The touch screen of a benchtop instrument needs a frame that holds the display module, forms the visible front and is gripped at its lower edge to tilt the screen by up to 15°, with a pull of at most 20 N. Measured from the picture's centre and the front of the neighbouring covers, the module has a 344 x 194 mm glass, 2.5 mm thick, on a body that spans x ±176 and y -108 to 104 and ends 13 mm deep; a steel plate lies 22 mm deep, with 3.4 mm holes at x ±180, y -80 and 90, and hangs on the hinges. Covers stand at x ±190, a light band at y -128.5, whose face lies 6 mm deep and which sinks by 117 mm for loading, and the instrument's top, with which the frame lines up, is at y 112.5; 800 frames a year are wanted, and they are wiped with 70% ethanol.

The frame is an open-backed tray, 377 x 240 mm, which leaves 1.5 mm to the covers at each side and 1 mm to the light band. It is moulded in PC-ABS V0, since it encloses electronics, and painted.

The front is 2.5 mm thick, as is the glass, so the two lie flush. The window has 0.3 mm of play a side, and the module's body is glued to the border behind it, which it overlaps by at least 3.7 mm.

Four bosses end level with the rear rim, where the steel plate bears on them. A 20 N pull at the lower edge loads the two lower screws with 20 x 217.5 / 170 = 26 N, or 13 N each. The bosses stand free of the side walls, and their holes for 2.9 mm tapping screws run down to the front wall, so no solid lump stands behind the painted face. Their walls are still 2.2 mm thick at the foot, 88% of the front's 2.5 mm, where 60% or 1.5 mm is the usual limit, so as drawn they can leave sink marks. Before the mould is made, each boss needs a groove 0.8 mm wide and 0.75 mm deep round its foot, and a hole 0.75 mm deeper. The front is then 1.75 mm thick there, and the largest ball that fits into the joint shrinks from 3.0 to 2.4 mm, less than the front's own 2.5 mm. Walls and bosses have 0.6° of draft.

The model, in build123d:

```python
"""Screen bezel."""

from build123d import *

SIDES = (-1, 1)
CUT = Mode.SUBTRACT
HEIGHT = 600
UPPER_Z = 360
DRAFT = 0.6
SCREEN_W, SCREEN_T, BEZEL_T, PICTURE, PICTURE_Z = 377, 22, 2.5, (344, 194), 487.5
THREADS = {2: (0.4, 1.6, 2.4), 3: (0.5, 2.5, 3.4), 4: (0.7, 3.3, 4.5), 6: (1, 5, 6.6), 2.9: (1.3, 2.4, 3.4), 3.5: (1.6, 2.8, 4.5)}


def pairs(x, ys):
    return [(s * x, y) for s in SIDES for y in ys]


BEZEL_BOSSES = pairs(180, (-80, 90))


def drafted(sketch, wide, narrow, angle=DRAFT):
    """The sketch at the height wide, drawn with draft to the height narrow."""
    faces = [Pos(0, 0, wide) * (f if (f.normal_at().Z > 0) == (narrow > wide) else -f) for f in sketch.faces()]
    return [Solid.extrude_taper(f, (0, 0, narrow - wide), angle) for f in faces]


def hollow(sketch, mouth, floor, r):
    """A drafted room in a moulding, rounded where its walls meet its floor."""
    return [s.fillet(r, s.edges().group_by(Axis.Z)[-(floor > mouth)]) for s in drafted(sketch, mouth, floor)]


def pad(xs, ys, r=0, rear_r=None):
    with BuildSketch() as s:
        with Locations((sum(xs) / 2, sum(ys) / 2)):
            Rectangle(xs[1] - xs[0], ys[1] - ys[0])
        if r:
            fillet(s.vertices().group_by(Axis.Y)[0], r)
            fillet(s.vertices().group_by(Axis.Y)[-1], rear_r or r)
    return s.sketch


def discs(d, points):
    with BuildSketch() as s:
        with Locations(*points):
            Circle(d / 2)
    return s.sketch


def bezel_outline(inset=0.0, r=1.5):
    return pad((inset - SCREEN_W / 2, SCREEN_W / 2 - inset), (UPPER_Z - PICTURE_Z + inset, HEIGHT - PICTURE_Z - inset), r)


def bezel_room():
    return hollow(bezel_outline(BEZEL_T, 2), SCREEN_T, BEZEL_T, BEZEL_T / 2)


with BuildPart() as p:
    add(drafted(bezel_outline(), SCREEN_T, 0))
    add(bezel_room(), mode=CUT)
    Box(PICTURE[0] + 0.6, PICTURE[1] + 0.6, 5, mode=CUT)
    add(drafted(discs(6.4, BEZEL_BOSSES), BEZEL_T, SCREEN_T))
    add(drafted(discs(THREADS[2.9][1], BEZEL_BOSSES), SCREEN_T, BEZEL_T), mode=CUT)

result = p.part
```
